Each belt idler on our board conveyor turns on a 5 x 16 x 5 bearing, which an M5 screw clamps toward a flat aluminium face. I need the piece that goes between face and bearing.

Measured from the face, the idler's rim starts at 0.5 mm and the bearing's near side must sit at 1.5. The inner ring is 8.5 across outside; the outer ring starts at 9.1 and turns. At two of the eight places the screw passes a slot 5.5 wide instead of a round hole, because that idler is the tensioner. The belts are light elastic ones, so a clamping force of 1 kN is plenty there. Dry indoor use, 960 pieces a year.

The piece has to pass the screw's clamping force into the inner ring and touch nothing that turns. So it is a plain ring: 8 outside, which stays within the 8.5 of the inner ring, 5.2 inside for the M5 screw, and 1.5 long to put the bearing in place.

The slot is the hard case. Across it the ring rests on only 1.25 mm at each side, about 10 mm² in all. At 1 kN that is 100 MPa, which the aluminium bears; the tensioner screw must not be tightened much harder.

Stainless 303 turns cleanly and needs no plating. It is drilled and parted off from bar, then tumbled, so that no burr tilts the bearing.

The model, in CadQuery:

```python
"""Idler spacer."""

import cadquery as cq


def make_idler_spacer():
    return cq.Workplane("XY").circle(8 / 2).circle(5.2 / 2).extrude(1.5)


result = make_idler_spacer()
```
